- Keeps the copper of a 48 V motor driver board off the aluminium cap that it is screwed to, and still lets the board's heat into the cap.
- Cap: a flat rim, 54 mm inside and 70.9 outside, round a recess that holds leads. Its edges are chamfered, 0.5 mm inside and 0.8 outside.
- Board: 69 mm across, held by four M3 screws on a 61 mm circle, at 45° to its axes. A 5 mm slot for leads runs in from its edge.
- The housing's bore round them is 71 mm.
- Leads pass between board and recess through the middle.
- Dry inside; the cap is cooled by sea water.
- 200 a year.

Insulation wants thickness and heat wants none, so this is a ring of polyester film only 0.25 mm thick. Chamfers, screw holes and the board's slot leave about 1,300 mm² where board and rim both bear on it; over that and at 0.2 W/m K it costs about 1 K per watt.

It has to overlap both edges where copper could meet metal. Outside it is 70 mm, half a millimetre beyond the board all round and still free in the 71 mm bore. Inside it is 52, so it stands 1 mm past the rim's inner edge and leaves the middle open for the leads.

Four 3.2 mm holes let the board's own screws hold it, so it needs no glue. A laser cuts the ring from sheet without a die.

The part in OpenSCAD (millimetres):

```openscad
// Driver insulator.

$fn = 192;

function circle_of(diameter, count, start = 0) =
    [for (k = [0 : count - 1])
        let (t = start + k * 360 / count)
        diameter / 2 * [cos(t), sin(t)]];

DRIVER_SCREWS = circle_of(61, 4, 45);
// polyester film parts a driver's copper from the cap, overlaps the cap's land, and passes the heat on
FILM_T = 0.25;
FILM_D = 70;
FILM_BORE = 52;
SCREW_HOLE = 3.2;

linear_extrude(FILM_T)
    difference() {
        circle(d = FILM_D);
        for (p = DRIVER_SCREWS)
            translate(p) circle(d = SCREW_HOLE);
        circle(d = FILM_BORE);
    }
```
